In the suspension of a six-wheeled patrol robot, flat links work in pairs, one on each side of a crank. Each joins the crank's pin to the pin at the top of a damper.

- Distance between the pins: 135 mm.
- Both pins are 12 mm and run in flanged plastic bushes, 14 mm outside and 7 mm long, a 1 mm flange included. The flange is 20 mm across and lies on the face toward the crank.
- Each link has 7.55 mm between its neighbours, with the bush's flange included. This holds for plate of nominal thickness; a shim under each pin's circlip is chosen at assembly to suit the real plates.
- Tension up to 250 N, jolts from kerbs included; the link turns some 20 degrees either way on the crank's pin.
- Wet, grit and road salt, without grease.
- Number needed: 160 a year.

At 250 N strength does not decide much. The bushes and the gap do.

Of the 7.55 mm between neighbours the flange takes 1 mm, which leaves room for stock 6.35 mm plate and 0.1 mm of play on each side. Rolled plate can be thicker than nominal by more than that play, so the links rely on the shim chosen at assembly to turn freely. The bush's 6 mm barrel lies wholly inside that thickness. I take 6061-T6, which resists corrosion and reams cleanly.

The outline is a plain slot shape 24 mm wide with round ends. It leaves 5 mm of metal round each bore and covers the 20 mm flange. The weakest section, beside a bore, is (24 − 14) × 6.35 = 63.5 mm² and sees 4 MPa.

The blank is laser cut, but a cut edge is too rough and tapered to hold a pressed bush. Both bores are therefore reamed to 14 mm, 135 mm apart. A 0.5 mm lead-in on one face starts the bush and marks the side where its flange goes.

CAD program (build123d, mm):

```python
"""Upper link."""

from build123d import *

def reamed(points, d, thickness, lead=0.5, both=False):
    """Bores through a plate that lies on z = 0, with a lead-in at its top, or at both faces."""
    with Locations(*[Plane((*point, z), z_dir=(0, 0, way)) for point in points for z, way in ((thickness, 1), (0, -1))[:1 + both]]):
        CounterSinkHole(d / 2, d / 2 + lead, counter_sink_angle=90)


LINK_T = 6.35
BUSH = 14
UPPER_LINK = 135
LINK_WIDTH = 24
length = UPPER_LINK

with BuildPart() as link:
    with BuildSketch():
        with Locations((length / 2, 0)):
            SlotCenterToCenter(length, LINK_WIDTH)
    extrude(amount=LINK_T)
    reamed([(0, 0), (length, 0)], BUSH, LINK_T)

result = link.part
```
